A small valve keeps nitrogen at about 1 bar out of a vacuum chamber. Its steel plunger needs a soft tip that closes on the metal seat; we build 30 valves a year.

All sizes are on one axis, measured from the plunger's end face. The plunger's nose is 8 across and has a hole of 5, 6 deep and chamfered 0.5, for the tip. A side hole near its bottom lets trapped gas out.

The seat is a 90° countersink in stainless steel, from 5.6 across down to 4.6. With the valve shut, its wide edge lies 2 beyond the plunger's face.

A spring shuts the valve with 150 N and holds it so for most of its life. Air lifts the plunger by 2 to open it. The room round the nose is 11 across.

The tip must give off little gas at 1e-6 mbar, and must not come loose when the valve opens.

The spring's 150 N rests on a seat band of only 8 mm² (5.6 across less 4.6), so the tip sees 19 MPa for months. It must be soft enough to seal on steel, yet not flow away. PCTFE does both: it creeps less than PTFE and gives off little gas. It is turned from rod.

The head is 7 across and stands 3 out of the plunger. Its 90° cone matches the seat and overlaps the seat's band at both edges, so the whole band seals.

The head's shoulder lies on the plunger's face and takes the spring's force there: 150 N on the 10 mm² outside the hole's chamfer, or 15 MPa. The shank only has to hold the tip in. It is 5.08 across, a press fit of 0.08, with a 0.5 chamfer to start it.

The shank is 5 long in a hole of 6. That leaves 1 mm at the bottom, where the side hole can vent it.

The part in CadQuery (millimetres):

```python
"""Vent tip. Its cone of 90 degrees lies in the seat."""

import cadquery as cq

GAS_BORE = 4.6
LEAD_IN = 0.5
VENT_SEAT = -7
PLUNGER_Z = -5
TIP_D = 7
TIP_H = 3
TIP_SHANK = 5

point = GAS_BORE / 2 + LEAD_IN + PLUNGER_Z - TIP_H - VENT_SEAT
shank = (
    cq.Workplane("XY")
    .circle((TIP_SHANK + 0.08) / 2)
    .extrude(TIP_SHANK)
    .faces(">Z")
    .edges()
    .chamfer(LEAD_IN)
)
head = (
    cq.Workplane("XZ")
    .polyline([
        (0, -TIP_H),
        (point, -TIP_H),
        (TIP_D / 2, TIP_D / 2 - point - TIP_H),
        (TIP_D / 2, 0),
        (0, 0),
    ])
    .close()
    .revolve(360, (0, 0, 0), (0, 1, 0))
)

result = shank.union(head)
```
